On each side of a quadcopter a brace ties the front arm to the rear one, under both, so that neither swings or twists; that makes 800 a year. From the craft's centre its M3 screws come down through the arms at (165.7, ±135.7) and (174.6, ±143.7) mm, with nobody able to hold a nut below, and the ground is 6.5 mm under the arms. Three-bladed rotors turning at 71 to 158 turns a second shake it throughout the flight.

Vibration sets the thickness. Clamped at its inner screws, 272 mm apart, a 3 mm strip of aluminium first bends at about 210 Hz, above the highest rotor speed. A 2 mm strip would ring at 140 Hz, within the range. Blade passing starts at 3 x 71 = 213 Hz, so the brace still needs a vibration test at low throttle.

The strip is 11 mm wide, and its ends turn inward to reach both screws under each arm. It is routed from 6061-T6 sheet, chamfered 0.4 mm and anodised. Holes of 4.2 mm take self-clinching M3 nuts and keep sharp edges, which the nuts need for their grip. With nuts 1.5 mm high, the brace hangs 4.5 mm below the arm. The screws reach lower: 14 mm long, through 8 mm of arm, they end 6 mm below it, which leaves 0.5 mm to the ground.

The part in CadQuery (millimetres):

```python
"""Brace. The origin is 178.5 mm to the side (+x) of the craft's centre, on the brace's underside; the arms lie on its top face."""

import math
import cadquery as cq

MOTOR_X, MOTOR_Y = 241, 215
ARM_REACH = math.hypot(MOTOR_X, MOTOR_Y)
ARM_ANGLE = math.degrees(math.atan2(MOTOR_Y, MOTOR_X))
SIDES = (1, -1)
BRACE_T = 3
BRACE_NUT = (6.3, 1.5, 4.2, 0.9)
EDGE_BREAK = 0.4
LUG_SCREWS = (214, 226)
LUG_OFFSET = -9
BRACE_X, BRACE_W = 178.5, 11


def polar(radius, angle):
    return radius * math.cos(math.radians(angle)), radius * math.sin(math.radians(angle))


def on_arm(along, across=0, sx=1, sy=1):
    """The craft's x and y of a place on the arm in that quarter."""
    (ux, uy), (vx, vy) = polar(along, ARM_ANGLE), polar(across, ARM_ANGLE + 90)
    return sx * (ux + vx), sy * (uy + vy)


BRACE_SCREWS = [(on_arm(along, LUG_OFFSET)[0] - BRACE_X, side * on_arm(along, LUG_OFFSET)[1]) for side in SIDES for along in LUG_SCREWS]

first = LUG_SCREWS[0]
back = LUG_OFFSET + BRACE_W / 2
ear = [(x - BRACE_X, y, 3) for x, y in (on_arm(first - 10, back), on_arm(first - 10, LUG_OFFSET))]
point_y = (BRACE_X + BRACE_W / 2) * MOTOR_Y / MOTOR_X + back * ARM_REACH / MOTOR_X
end = [(BRACE_W / 2, point_y, 4), *ear, (-BRACE_W / 2, ear[-1][1] - 5, 14)]
corners = [*end, *[(x, -y, radius) for x, y, radius in reversed(end)]]

brace = cq.Workplane("XY").polyline([(x, y) for x, y, _ in corners]).close().extrude(BRACE_T)
for x, y, radius in corners:
    brace = brace.edges(cq.selectors.NearestToPointSelector((x, y, BRACE_T / 2))).fillet(radius)

brace = (
    brace.faces("|Z").edges().chamfer(EDGE_BREAK)
    .faces(">Z").workplane(origin=(0, 0, 0))
    .pushPoints(BRACE_SCREWS)
    .hole(BRACE_NUT[2])
)

result = brace
```
